A toy's motor box needs a cover under its two AA cells, one that a child can't open without a tool (IEC 62115). 30,000 a year. Datum: box middle; x rearward, y across, z up; mm.
- It closes the underside from x −23 to 45, 50 wide, between the case's edge at z −11 and the box's bottom at z −15.
- At the rear, two fixed lugs, 6 wide at y ±16.1, from z −13.5 to −12.5, reach out to x 45.
- At x −17, y 0 sits an M2 insert, its mouth at z −12.1. The screw is M2 x 5, head 4 x 1.6, with a shank of 1.45 under the head for 1.8. It must stay with the cover and lie flush.
- The cells are 14.3 across, with axes at y ±16.1, z −5.2, and rest on the cover.
- It must survive drops and frequent opening.

One screw is enough if the other end hooks. The rear wall has two slots, 6.4 wide, that slip over the lugs; the front then swings up and the screw pulls it shut. A living hinge would save nothing and would crack in ABS, which I want for stiffness and to match the box.

The lid is an injection-moulded tray with a 1.4 floor. One slide forms both slots. A rib along each cell, 1.2 wide, rises to z −12.5, just under the cell, and stiffens the floor as well.

The screw passes a hole of 1.7. Its 2 mm thread is turned through once; after that the 1.45 shank turns freely and the thread can't fall back out. The head sits in a well 4.6 across with its seat at z −13.3, so it ends 0.1 inside the underside. The boss round the well leaves 1.2 of plastic under the head.

The part in build123d (millimetres):

```python
"""Lid."""

from functools import cache
from math import radians, tan
from build123d import *

PLAY = 0.2  # on each side of a lug in its slot
DRAFT, ROUND_DRAFT = 0.6, 1  # of flat and of round faces
BOX_L, BOX_W, BOX_H, BOX_CORNER = 90, 50, 30, 1.5
BOX_WALL, RIB = 1.4, 1.2
SEAM = -11
BOTTOM = -BOX_H / 2
UNDERSIDE = -13.5  # of the battery bays
BAY_FRONT = -13.8
BAY_REAR = 42
CELL_LENGTH = 50.3
CELL_Y = 16.1
CELL_FRONT = (BAY_FRONT + BAY_REAR - CELL_LENGTH) / 2
CELL_REAR = CELL_FRONT + CELL_LENGTH
SCOOP_FRONT = -22.3
LID_FRONT, LID_FLOOR, LID_RIM, LID_GAP = -23, UNDERSIDE - 0.1, SEAM - 0.1, 0.15
LUG = 6
LUG_TOP = -12.5
LID_SCREW_X, LID_SEAT, LID_HOLE, LID_WELL = -17, -13.3, 1.7, 4.6
LID_BOSS, LID_BOSS_TOP = LID_WELL + 2 * RIB, LID_SEAT + RIB
LEFT, RIGHT = -1, 1
SIDES = (LEFT, RIGHT)
MIN_Z = (Align.CENTER, Align.CENTER, Align.MIN)
UP = (0, 0, 1)
DOWN = (0, 0, -1)


def pad(x0, x1, y0, y1, z0, z1, taper=DRAFT, mode=Mode.ADD):
    """A rectangular pad or pocket that has its sizes at z0 and narrows toward z1 (widens, with a negative taper)."""
    grow = 2 * abs(z1 - z0) * tan(radians(-taper)) if taper < 0 else 0
    start, end = (z1, z0) if taper < 0 else (z0, z1)
    with BuildSketch(Plane.XY.offset(start), mode=Mode.PRIVATE) as outline:
        with Locations(((x0 + x1) / 2, (y0 + y1) / 2)):
            Rectangle(abs(x1 - x0) + grow, abs(y1 - y0) + grow)
    extrude(outline.sketch, abs(end - start), dir=(0, 0, 1 if end > start else -1), taper=abs(taper), mode=mode)


def post(d, z0, z1, taper=ROUND_DRAFT, at=((0, 0),), mode=Mode.ADD):
    """Round posts or cored holes, d across at z0, that narrow toward z1 (widen, with a negative taper)."""
    radii = [d / 2, d / 2 - abs(z1 - z0) * tan(radians(taper))][:: 1 if z1 > z0 else -1]
    with Locations(*[(x, y, min(z0, z1)) for x, y in at]):
        Cone(*radii, abs(z1 - z0), align=MIN_Z, mode=mode)


def box_tray(inset, z0, z1, x0=-BOX_L, x1=BOX_L, mode=Mode.ADD):
    """The box's outline less inset, cut off at x0 and x1, narrowing from z0 to z1."""
    with BuildSketch(Plane.XY.offset(z0), mode=Mode.PRIVATE) as outline:
        RectangleRounded(BOX_L - 2 * inset, BOX_W - 2 * inset, max(BOX_CORNER - inset, 0.6))
        with Locations(((x0 + x1) / 2, 0)):
            Rectangle(x1 - x0, 2 * BOX_W, mode=Mode.INTERSECT)
    extrude(outline.sketch, abs(z1 - z0), dir=UP if z1 > z0 else DOWN, taper=DRAFT, mode=mode)


@cache
def make_lid():
    """Its rear wall hooks over the base's two lugs, its front swings up, and a screw holds it; the screw's thread is turned through the narrow hole once, and stays captive."""
    screw = [(LID_SCREW_X, 0)]
    with BuildPart() as lid:
        box_tray(0, LID_RIM, BOTTOM, x0=LID_FRONT + LID_GAP)
        box_tray(BOX_WALL - 0.1, LID_RIM, LID_FLOOR, mode=Mode.SUBTRACT)
        for y in (-CELL_Y, CELL_Y):
            pad(SCOOP_FRONT + 1, CELL_REAR - 3, y - RIB / 2, y + RIB / 2, LID_FLOOR, LUG_TOP)  # the cell lies on this
        with Locations(*[(BOX_L / 2, s * CELL_Y, LID_FLOOR) for s in SIDES]):
            Box(2 * BOX_WALL + 0.4, LUG + 2 * PLAY, LUG_TOP - LID_FLOOR + 0.1, align=MIN_Z, mode=Mode.SUBTRACT)
        post(LID_BOSS, LID_BOSS_TOP, LID_FLOOR, -ROUND_DRAFT, screw)
        post(LID_WELL, LID_SEAT, BOTTOM, -ROUND_DRAFT, screw, Mode.SUBTRACT)
        with Locations(*screw):
            Cylinder(LID_HOLE / 2, BOX_H, mode=Mode.SUBTRACT)
    return lid.part


result = make_lid()
```
